- Sits between the underside of a robot's base and a flat aluminium floor plate, and keeps out water to IP67.
- From the base's turning axis, x forward, in mm: the joint's outer edge follows lines and arcs round R89 at (0, 0) and R12 at (-126.5, ±44). The opening starts 11.5 mm further in.
- Eleven M4 screws pass through: on an 83 mm radius at ±24°, ±72° and ±120°, and at (-86, ±62), (-131, ±48) and (-132.5, 0).
- Round each screw goes a steel spacer, 6.5 mm outside and 1 mm thick, which sets the gap. The gasket must carry all eleven spacers, as the plate is fitted from below.
- Both faces are flat.
- Yearly need: 4,000.

Two flat faces and a fixed 1 mm gap call for thin foam: closed-cell, 1.5 mm, squeezed by a third.

Fitting from below is the awkward part, because eleven loose spacers would drop out. The holes are therefore 6.2 mm for spacers of 6.5 mm. The foam grips them, and gasket and spacers go up as one piece.

The band fills the whole 11.5 mm between the outer edge and the opening. Nine of the screws run about 6 mm from the edge, near the band's middle, which leaves at least 2.3 mm of foam on both sides of their holes. Water that gets past the outer strip there still meets an inner one. The two at ±120° lie 8.5 mm in, at the opening's edge. There the band swells into an eye that holds the spacer, and only the outer strip seals, 5.4 mm wide. That strip stops water from the plate's edge, but not water that creeps under a screw's head and up its hole: the opening's edge is 3 mm from the screw's centre, under the spacer, so no squeezed foam lies between. The gasket alone therefore misses IP67 at these two screws, so both are fitted with a ring of neutral-cure silicone under their heads, which shuts their holes from outside. The silicone is renewed whenever the plate has been off.

The ring is cut in one piece on a steel-rule die.

CAD program (CadQuery, mm):

```python
"""Floor gasket."""

import math
import cadquery as cq

GASKET, GASKET_GAP = 1.5, 1  # closed-cell foam under the flat plates: as cut, and as squeezed
SPACER = (4.3, 6.5, GASKET_GAP)  # one sits in the gasket at each of a plate's screws, and sets the squeeze
SPACER_HOLE = SPACER[1] - 0.3  # the foam keeps its spacers captive


def polar(radius, angle, u=0, v=0):
    return u + radius * math.cos(math.radians(angle)), v + radius * math.sin(math.radians(angle))


FLOOR_OUTLINE = [(0, 0, 89), (-126.5, 44, 12), (-126.5, -44, 12)]
FLOOR_SCREWS = [polar(83, a) for a in (-120, -72, -24, 24, 72, 120)] + [(-86, -62), (-86, 62), (-131, -48), (-131, 48), (-132.5, 0)]  # the two at 120 degrees are fitted with silicone under their heads


def tangents(corners, inset=0):
    """For each corner circle (u, v, r): its centre, its radius and the angles at which an outline comes and goes."""
    rings = [(cq.Vector(u, v), r - inset) for u, v, r in corners]
    normals = [math.atan2((b - a).y, (b - a).x) - math.acos((ra - rb) / (b - a).Length) for (a, ra), (b, rb) in zip(rings, rings[1:] + rings[:1])]
    return [(c, r, normals[k - 1], normals[k]) for k, (c, r) in enumerate(rings)]


def outline(corners, inset=0):
    """A closed wire of lines and arcs round the circles (u, v, r), anticlockwise; a negative r makes a hollow corner."""
    arcs = []
    for centre, r, come, go in tangents(corners, inset):
        turn = (go - come) % math.tau - (math.tau if r < 0 else 0)
        arcs.append([polar(r, math.degrees(a), centre.x, centre.y) for a in (come, come + turn / 2, go)])
    path = cq.Workplane("XY").moveTo(*arcs[0][0])
    for a, b in zip(arcs, arcs[1:] + arcs[:1]):
        path = path.threePointArc(a[1], a[2]).lineTo(*b[0])
    return path.close()


FLOOR_RIM = 11.5
corners = FLOOR_OUTLINE
band = FLOOR_RIM
screws = FLOOR_SCREWS
hole = SPACER_HOLE - 0.2
thickness = GASKET

pads = cq.Workplane("XY").pushPoints(screws).circle(hole / 2 + 2).extrude(thickness)
holes = cq.Workplane("XY").pushPoints(screws).circle(hole / 2 + 0.1).extrude(thickness)
opening = outline(corners, band).extrude(thickness).cut(pads)

result = outline(corners).extrude(thickness).cut(opening).cut(holes)
```
